A fuse link hangs in its carrier by two metal grip lugs. One clip holds each lug and taps its voltage for a monitor. Six per switch, 120,000 a year.

Datum: the lug's centreline, and the rear face of its head.

- The head is up to 22 mm wide, and 10 from rear to front. Its neck is 6 mm wide and 3 thick, and leaves 1.3 mm between head and fuse body.
- The link slides down into place. Its lower neck seats; its upper one may sit 2.5 mm higher or lower.
- The carrier has a ledge 9 mm in front of the datum, with a window 29.2 mm wide. The pocket on it is 35.4 × 18.9 mm, and barbs stand 1.15 mm in front of the ledge.
- Pulling the fuse from its contacts loads one lug with up to 140 N, backwards.
- The tap must keep contact when the link is pushed sideways.
- A 0.5 mm² lead is soldered on.

It has to carry load, spring and take solder, so I choose tinned phosphor bronze, 1 mm thick: it slips into the 1.3 mm gap behind the head.

The strip is bent to a hat section. Its floor lies behind the lug's head, the sides clear a 22 mm head with 25.2 mm between them, and the flanges rest on the carrier's ledge. The 140 N pull therefore presses the clip onto its seat, and the barbs only keep it from falling out.

A 22 mm head with square corners needs a flat floor. With 2 mm inside bends and sides 23.2 mm apart, only 19.2 mm would be flat: the head would ride up the bends by 0.57 mm, and the clip would need 1.57 mm of the 1.3 mm gap. So the bends have 1 mm inside radius, with the strip's rolling direction across the clip so that they don't crack, and the wider-set sides leave 23.2 mm flat. The head stays on it even when the link is pushed 0.3 mm sideways, up to a nib, and 0.3 mm of the gap stays free.

The floor has a slot that opens upwards from 5.6 to 8.4 mm. Its edges are two hairpin tines, 1 mm wide, and the 6 mm neck spreads each by 0.2 mm. Folding the tine back on itself gives spring length within an 18.5 mm clip.

Small nibs stop each tine after 0.5 mm, so a sideways push can't bend it out of contact. Slits narrow to 0.5 mm at the nibs, and those punches will need watching.

The model, in FreeCAD:

```python
"""Lug clip. A channel whose slot takes the neck of an NH grip lug; its tines, drawn unsprung, are the voltage tap.

X runs across from the lug's centreline. Z points forwards from the back of the clip's floor, 1 mm behind the rear face of the lug's head.
Y points up from the top of the lower lug's neck, or from the underside of the upper one's.
"""

import FreeCAD as App
import Part
from FreeCAD import Vector

BOTH = (-1, 1)
BLADE_T = 6
BLADE_Z = 50
LUG_T = 3
LUG_Z = BLADE_Z + 60
LEDGE_Z = 119
CLIP_T, CLIP_R, CLIP_X, CLIP_IN, CLIP_Y = 1, 1, 17.5, 12.6, (-9.5, 9)  # 23.2 of flat floor for the head; the strip's rolling direction runs along X
CLIP = [(CLIP_IN - CLIP_R, 90), (LEDGE_Z - LUG_Z - 2 * CLIP_R, -90), (CLIP_X - CLIP_IN - CLIP_T - CLIP_R, 0)]
TINE_X = BLADE_T / 2 - 0.2
TINE_TRAVEL = 0.5  # nibs at its tip and its bend stop a tine when the link is pushed sideways
CLIP_SLOT = [(4.8, -LUG_T), (4.8, 3), (5.6, 8), (4.6, 8), (3.8, 3), (3.8, -1), (4.8 - TINE_TRAVEL, -1.5), (4.8 - TINE_TRAVEL, -2),
             (TINE_X, -2), (TINE_X, 3), (3.5, 7.8), (4.2, CLIP_Y[1])]
CLIP_SLIT = [(5.8, -LUG_T), (6.8, -LUG_T), (6.8, 3), (7.6, 7.8), (6.8 + TINE_TRAVEL, 8.3), (6.8 + TINE_TRAVEL, CLIP_Y[1]), (6.8, CLIP_Y[1]), (5.8, 3)]


def outline(*points):
    corners = [Vector(x, y, 0) for x, y in points]
    return Part.Face(Part.makePolygon(corners + corners[:1]))


def even(*half):
    """An outline that is the same left and right."""
    return outline(*half, *[(-u, v) for u, v in reversed(half)])


def turn(v, angle):
    """Turns a vector in the XZ plane, from +x towards +z."""
    return App.Rotation(Vector(0, -1, 0), angle).multVec(v)


def strip(path, thick, radius):
    """The right half of the section of a strip that is bent alike to both sides of its middle."""
    at, way = Vector(0, 0, thick / 2), Vector(1, 0, 0)
    edges = [Part.makeLine(Vector(0, 0, 0), Vector(0, 0, thick))]
    for length, angle in path:
        left = turn(way, 90)
        rims = [at + left * (s * thick / 2) for s in BOTH]
        ends, at = [p + way * length for p in rims], at + way * length
        edges += [Part.makeLine(p, q) for p, q in zip(rims, ends)]
        if angle:
            hub = at + left * ((radius + thick / 2) * (1 if angle > 0 else -1))
            edges += [Part.Arc(*[hub + turn(p - hub, angle * k / 2) for k in range(3)]).toShape() for p in ends]
            at, way = hub + turn(at - hub, angle), turn(way, angle)
    edges.append(Part.makeLine(*ends))
    return Part.Face(Part.Wire(Part.sortEdges(edges)[0]))


section = strip(CLIP, CLIP_T, CLIP_R).translated(Vector(0, CLIP_Y[0], 0))
half = section.extrude(Vector(0, CLIP_Y[1] - CLIP_Y[0], 0))
clip = half.fuse(half.mirror(Vector(0, 0, 0), Vector(1, 0, 0))).removeSplitter()

for face in [even(*CLIP_SLOT)] + [outline(*[(s * x, y) for x, y in CLIP_SLIT]) for s in BOTH]:
    clip = clip.cut(face.extrude(Vector(0, 0, CLIP_T)))

result = clip.removeSplitter()
Part.show(result)
```
